Background: an elevon, the control surface at a small aircraft's trailing edge, is a foam wedge between two skins. This is its upper skin.

- The opening in the wing is 320 mm long. Leave 1 mm free at each end.
- From the hinge line aft: the skin may start at 0.4 mm, and the trailing edge lies at 50 mm. The upper face is plane.
- The foam supports it only from 0.4 to 22 mm. From there to the trailing edge, where it meets the lower skin, it spans freely.
- A cloth hinge lies under its front 9.6 mm.
- Air pressure up to 0.6 kPa. Sunlight, 40 °C.
- Mass matters, since it sits far behind the aircraft's balance point: 6 g at most.
- 120 a year.

A plane face needs no forming, so a rectangle of 318 x 49.6 mm, laser-cut from ASA sheet, will do. One piece fits left and right.

The free rear strip settles the thickness. It spans 28 mm under 0.6 kPa, which gives 0.0006 x 28² / 8 = 0.059 N mm per millimetre of length. With 0.3 mm sheet that is 3.9 MPa, far below what ASA bears. The piece weighs 318 x 49.6 x 0.3 mm³ x 1.07 g/cm³ = 5.1 g, inside the limit; 0.4 mm sheet would weigh 6.8 g and miss it.

The skin has no holes, and its front edge is straight, so the whole length can be glued to the cloth hinge.

The part in build123d (millimetres):

```python
"""Elevon upper skin. x runs aft from its front edge, which lies 0.4 mm behind the hinge line; y = 0 is the middle of its length, and z = 0 its glued underside."""

from build123d import *

FLAT_SKIN = 0.3
HINGE_X = 477
TRAIL = 527
ELEVON = (35, 355)
ELEVON_GAP = 1
HINGE_GAP = 0.4


def rounded(points, radius=0):
    """A face through these corners."""
    area = sum(a[0] * b[1] - a[1] * b[0] for a, b in zip(points, [*points[1:], points[0]]))
    face = Face(Wire.make_polygon(points if area > 0 else points[::-1]))
    return face.fillet_2d(radius, face.vertices()) if radius else face


def oblong(x0, x1, y0, y1, radius=0):
    return rounded([(x0, y0), (x1, y0), (x1, y1), (x0, y1)], radius)


ELEVON_LONG = ELEVON[1] - ELEVON[0] - 2 * ELEVON_GAP

with BuildPart() as skin:
    extrude(oblong(0, TRAIL - HINGE_X - HINGE_GAP, -ELEVON_LONG / 2, ELEVON_LONG / 2), FLAT_SKIN)

result = skin.part
```
